- Body of a mains slide switch: holds it in a panel from the front, guides its slider and gives two snap positions.
- Datum: centre of the cut-out, panel's front face; x runs lengthwise.
- Panel: cut-out 31.5 x 17.2 mm, sheet 0.5 to 3 mm. Room in front: 40 x 22 x 2.5 mm.
- Slider, stroke 5.8 mm about the datum: button 7 x 6.7 mm, top 2 mm above; plate 19.7 x 8.4 x 1 mm, top 0.3 mm below.
- Its two sprung noses (radius 0.3 mm) trail 8.6 mm to the left, 1.6 to 4.6 mm deep, tips 7.35 mm off the centreline. Mid-stroke must force each 1.8 mm inward.
- Base, pressed in from behind: 25.7 x 14.9 x 4.6 mm, underside 9.7 mm deep. Bosses at x = ±5.8 mm on both long sides, 3.2 mm long, 1.9 mm high, 0.75 mm proud, flush underneath.
- 30 N on the button, along or down.
- V-0; 500,000 a year; two side slides at most.

Clips and latch walls must flex, so I choose unfilled V-0 PA6, injection moulded. The clips' profiles and the latch windows all face sideways, and two slides form them.

A 35 x 19 mm flange covers the cut-out. Each clip has six treads at 0.55 mm pitch, and neighbours are staggered to suit different sheets. The treads are only 0.12 mm deep, so their hold needs testing. Separate ribs span 31.7 mm; the cut-out crushes their edges, and they take the 30 N along the panel instead of the clips.

The window is 12.8 mm long, so its ends stop the 7 mm button after 5.8 mm. A 0.3 mm seat and two rails, with 0.15 mm of play a side, guide the plate.

Two peaked cams drive the noses inward. Their flanks ease from 37 to 28 degrees, because the noses press harder towards the crest. They are cored so that the wall behind doesn't sink.

The base's bosses snap into 4 x 2.2 mm windows, past a sloped lead-in.

CAD program (CadQuery, mm):

```python
"""Housing. Origin: the middle of the flange's underside."""

import math

import cadquery as cq

STROKE = 5.8
CORNER_R = 0.3
DRAFT, ROOT_R = 0.5, 0.25  # of moulded walls
PLAY = 0.15  # a side, in the slideway and between the noses and the walls
FLANGE_L, FLANGE_W, FLANGE_T, FLANGE_R, FLANGE_EDGE_R = 35, 19, 2, 0.8, 0.5
WINDOW_R, WINDOW_DRAFT = 0.2, 2
BODY_L, BODY_W, BODY_H = 27.6, 17, 9.5  # fits the width of the 31.5 x 17.2 panel cut-out
END_SWEEP = 0.1  # the end walls fall back behind the clips
CUT_OUT_L, CRUSH, CRUSH_BEVEL = 31.5, 0.1, 0.55  # the cut-out crushes the locators' edges and sits tight on them
LOCATOR_H = 4.8  # sloping ribs on the end walls
LOCATOR_LAND, LOCATOR_T, LOCATOR_PITCH = 1, 1.2, 3.6
ROOM_L, ROOM_W, POST_L, POST_W = 25.8, 15, 2.4, 1.6
SEAT_H, RAIL_T, RAIL_H = 0.3, 0.8, 1.1  # the slideway under the flange
APRON_L, APRON_H, APRON_R = 25.1, 11.2, 2
LEAD_IN_W, LEAD_IN_H = 0.45, 1  # inside the aprons
LATCH_L, LATCH_H, LATCH_PITCH, SILL_DEPTH = 4, 2.2, 11.6, 9.7
CLIP_W, CLIP_GAP, CLIP_T, CLIP_RIDGES, RIDGE_PITCH = 3.9, 8.4, 0.8, 6, 0.55
CLIP_FOOT, CLIP_KNEE = (14.7, -9.3), (16.7, -4)  # outer face: x, and z from the panel's face
CLIP_TIP = (16, -0.3)  # set out by 0.25, so that it presses on the thinnest panel in this cut-out
CLIP_TIP_T = 0.45  # the tip ends free under the flange
FIRST_RIDGES, RIDGE_FALL = (0.9, 0.65), 0.04  # neighbouring clips catch in turn, on treads that slope
BASE_H = 4.6
OVERTRAVEL = 0.2  # the rim stays clear of the housing's cams and posts, so that the latches always snap
BUTTON_L = 7
BUTTON_W = 6.7
PLATE_W = 8.4
NOSE_X = -8.6
NOSE_R = 0.3
CAM_LIFT, CAM_ANGLE, CREST_R = 1.8, 37, 0.25  # the flanks ease to 28 degrees at the crest, for an even pull
CAM_WALL, CAM_CORE_L = 0.8, 3.6  # the cams are cored, so that the wall behind them doesn't sink
WINDOW_L, WINDOW_W = BUTTON_L + STROKE, BUTTON_W + 2 * PLAY
NOSE_Y = ROOM_W / 2 - PLAY  # a nose rests on the flank, clear of the wall, and holds the button against its stop
CREST_Y = NOSE_Y - CAM_LIFT


def extrude_drafted(plane, outline, amount, angle=DRAFT):
    """Extrudes a counterclockwise polygon along the plane's normal with draft, and keeps its corners sharp:
    it narrows on its way, or widens if the angle is negative."""
    inset = abs(amount) * math.tan(math.radians(angle))
    corners = [cq.Vector(x, y) for x, y in outline]
    start, finish = [], []
    for before, corner, after in zip(corners[-1:] + corners[:-1], corners, corners[1:] + corners[:1]):
        arriving, leaving = (corner - before).normalized(), (after - corner).normalized()
        along = arriving + leaving
        shift = cq.Vector(-along.y, along.x) * (inset / (1 + arriving.dot(leaving)))
        start.append(plane.toWorldCoords(corner))
        finish.append(plane.toWorldCoords(corner + shift + cq.Vector(0, 0, amount)))
    sides = [[start[i - 1], start[i], finish[i], finish[i - 1]] for i in range(len(corners))]
    faces = [cq.Face.makeFromWires(cq.Wire.makePolygon(points, close=True)) for points in [start, finish, *sides]]
    return cq.Workplane(obj=cq.Solid.makeSolid(cq.Shell.makeShell(faces)))


def rounded_rect(length, width, radius):
    return cq.Sketch().rect(length, width).vertices().fillet(radius)


def housing_room():
    """The hollow of the housing, which takes the base."""
    return (
        cq.Workplane()
        .placeSketch(rounded_rect(ROOM_L, ROOM_W, CORNER_R))
        .extrude(-APRON_H, taper=-DRAFT)
        .faces(">Z")
        .edges()
        .fillet(ROOT_R)
    )


def panel_clip(first_ridge):
    """The front right clip: a foot, a lead-in slope, and ridges that catch panels of several thicknesses."""
    foot, knee, tip = cq.Vector(*CLIP_FOOT), cq.Vector(*CLIP_KNEE), cq.Vector(*CLIP_TIP)
    step, inward = cq.Vector((knee - tip).x / CLIP_RIDGES, -RIDGE_PITCH), cq.Vector(-CLIP_T, 0)
    tread = cq.Vector(tip.x, -first_ridge), cq.Vector(tip.x + step.x, -first_ridge - RIDGE_FALL)
    ridges = [corner + step * k for k in range(CLIP_RIDGES) for corner in tread]
    heel = foot + (knee - foot) * (CLIP_T / (knee - foot).y) + inward
    root, back = (BODY_L - CLIP_T) / 2, tip.x - CLIP_TIP_T

    side = cq.Workplane("XZ", origin=(0, -CLIP_GAP / 2 - CLIP_W, 0))
    front = [(point.x, point.y) for point in (foot, knee, *ridges[::-1], tip)]
    outline = [(root, foot.y), *front, (back, tip.y), (back, knee.y), (root, knee.y)]
    clip = extrude_drafted(side.plane, outline, -CLIP_W, -DRAFT)

    # the space behind the blade
    bend = knee + inward
    space = [
        (root - CLIP_T, heel.y),
        (heel.x, heel.y),
        (bend.x, bend.y),
        (2 * back - bend.x, 0),
        (root - CLIP_T, 0),
        (root - CLIP_T, heel.y),
    ]
    hollow = (
        cq.Sketch()
        .polygon(space)
        .vertices(cq.selectors.NearestToPointSelector(heel.toTuple()))
        .fillet(ROOT_R)
    )
    clip = clip.cut(side.placeSketch(hollow).extrude(-CLIP_W, taper=DRAFT))

    # draft of the side towards the middle
    fall = BODY_H * math.tan(math.radians(DRAFT))
    wedge = (
        cq.Workplane("YZ")
        .polyline([(-CLIP_GAP / 2, 0), (-CLIP_GAP / 2 - fall, -BODY_H), (0, -BODY_H), (0, 0)])
        .close()
        .extrude(FLANGE_L / 2)
    )
    return clip.cut(wedge)


def locator():
    """A rib on each end wall, which takes the screwdriver's push along the panel off the clips."""
    edge, side = CUT_OUT_L / 2 + CRUSH, LOCATOR_T / 2
    half = [
        (edge - CRUSH_BEVEL, -side),
        (edge, CRUSH_BEVEL - side),
        (edge, side - CRUSH_BEVEL),
        (edge - CRUSH_BEVEL, side),
    ]
    rib = extrude_drafted(cq.Plane.named("XY"), half + [(-x, -y) for x, y in half], -LOCATOR_H)
    foot = BODY_L / 2 - END_SWEEP
    top = edge + LOCATOR_LAND * (edge - foot) / (LOCATOR_H - LOCATOR_LAND)
    slopes = (
        cq.Workplane("XZ")
        .polyline([(foot, -LOCATOR_H), (top, 0), (-top, 0), (-foot, -LOCATOR_H)])
        .close()
        .extrude(LOCATOR_T, both=True)
    )
    return rib.intersect(slopes)


def detent_cam(amount):
    """The rear detent cam, about its crest: each flank falls from there to beyond the place where the nose rests."""
    angle = math.radians(CAM_ANGLE)
    down = cq.Vector(math.cos(angle), math.sin(angle))
    rest = cq.Vector(STROKE / 2 - NOSE_R * math.sin(angle), NOSE_Y - NOSE_R + NOSE_R * math.cos(angle))
    toe = rest + down
    middle = cq.Edge.makeTangentArc(rest, down * -1, cq.Vector(0, CREST_Y)).positionAt(0.5)
    outline = (
        cq.Workplane()
        .moveTo(-toe.x, toe.y)
        .lineTo(toe.x, toe.y)
        .lineTo(rest.x, rest.y)
        .threePointArc((middle.x, middle.y), (0, CREST_Y))
        .threePointArc((-middle.x, middle.y), (-rest.x, rest.y))
        .close()
        .val()
    )
    cam = (
        cq.Workplane()
        .placeSketch(cq.Sketch().face(outline).vertices("<Y").fillet(CREST_R))
        .extrude(amount, taper=DRAFT)
        .faces("<Z")
        .edges("not >Y")
        .chamfer(PLAY)  # lead-in for the noses
    )
    apex = (0, CREST_Y + CAM_WALL)
    hollow = (
        cq.Sketch()
        .polygon([apex, (CAM_CORE_L / 2, ROOM_W / 2), (-CAM_CORE_L / 2, ROOM_W / 2), apex])
        .vertices()
        .fillet(ROOT_R)
    )
    return cam.cut(cq.Workplane().placeSketch(hollow).extrude(amount, taper=-DRAFT))


clip, neighbour = (panel_clip(first) for first in FIRST_RIDGES)
end, corner = BODY_L / 2, BODY_L / 2 - END_SWEEP

# body: only its end walls are drafted, so the outline runs on past the sides and is trimmed
beyond = (2 * corner - end, BODY_W - CLIP_GAP / 2)
half = [(beyond[0], -beyond[1]), (end, -CLIP_GAP / 2), (end, CLIP_GAP / 2), beyond]
housing = extrude_drafted(cq.Plane.named("XY"), half + [(-x, -y) for x, y in half], -BODY_H)
housing = housing.intersect(cq.Workplane().box(FLANGE_L, BODY_W, 2 * APRON_H))

aprons = (
    cq.Workplane("XZ")
    .center(0, -APRON_H / 2)
    .rect(APRON_L, APRON_H)
    .extrude(BODY_W / 2, both=True)
    .edges("|Y and <Z")
    .fillet(APRON_R)
)
housing = housing.union(aprons)
rib = locator()
for y in (-LOCATOR_PITCH / 2, LOCATOR_PITCH / 2):
    housing = housing.union(rib.translate((0, y, 0)))

flange = (
    cq.Workplane()
    .placeSketch(rounded_rect(FLANGE_L, FLANGE_W, FLANGE_R))
    .extrude(FLANGE_T, taper=2 * DRAFT)
    .faces(">Z")
    .edges()
    .fillet(FLANGE_EDGE_R)
)
housing = housing.union(flange).cut(housing_room())

window = rounded_rect(WINDOW_L, WINDOW_W, WINDOW_R)  # its ends stop the button
housing = housing.cut(cq.Workplane().placeSketch(window).extrude(FLANGE_T, taper=-WINDOW_DRAFT))

# seat for the slider's plate
seat = (
    cq.Workplane()
    .rect(ROOM_L + RAIL_T, PLATE_W + RAIL_T)
    .extrude(-SEAT_H, taper=DRAFT)
    .cut(cq.Workplane().placeSketch(window).extrude(-SEAT_H, taper=-DRAFT))
)
# rails guide its edges
rails = (
    cq.Workplane()
    .rarray(1, PLATE_W + 2 * PLAY + RAIL_T, 1, 2)
    .rect(ROOM_L + RAIL_T, RAIL_T)
    .extrude(-RAIL_H, taper=DRAFT)
)
housing = housing.union(seat).union(rails)

# detent cams and corner posts, which also stop the base
drop = BASE_H + OVERTRAVEL - SILL_DEPTH
cam = detent_cam(drop).translate((NOSE_X, 0, 0))
post = (
    cq.Workplane()
    .placeSketch(rounded_rect(POST_L, POST_W, CORNER_R))
    .extrude(drop, taper=DRAFT)
    .translate(((ROOM_L - POST_W) / 2, ROOM_W / 2, 0))
)
for stop in (cam, post):
    housing = housing.union(stop).union(stop.mirror("XZ"))

# lead-in for the base's bosses
mouth = ROOM_W / 2 + APRON_H * math.tan(math.radians(DRAFT))
half = [(mouth + LEAD_IN_W, -APRON_H), (mouth - LEAD_IN_W, 2 * LEAD_IN_H - APRON_H)]
lead_in = (
    cq.Workplane("YZ")
    .polyline(half + [(-y, z) for y, z in half[::-1]])
    .close()
    .extrude(ROOM_L / 2, both=True)
)
# latch windows
latches = (
    cq.Workplane("XZ")
    .center(0, LATCH_H / 2 - SILL_DEPTH)
    .rarray(LATCH_PITCH, 1, 2, 1)
    .rect(LATCH_L, LATCH_H)
    .extrude(BODY_W, both=True)
)
housing = housing.cut(lead_in).cut(latches)

for part in (clip, neighbour.mirror("XZ")):
    housing = housing.union(part).union(part.rotate((0, 0, 0), (0, 0, 1), 180))


def at_clip_root(edge):
    """Whether the edge lies between the top of a clip's foot and the end wall."""
    center = edge.Center()
    return ROOM_L / 2 + CLIP_T / 2 < abs(center.x) < end and abs(center.z - CLIP_FOOT[1] - CLIP_T) < 0.08


housing = housing.edges().filter(at_clip_root).fillet(ROOT_R)  # the clips' roots

result = housing
```
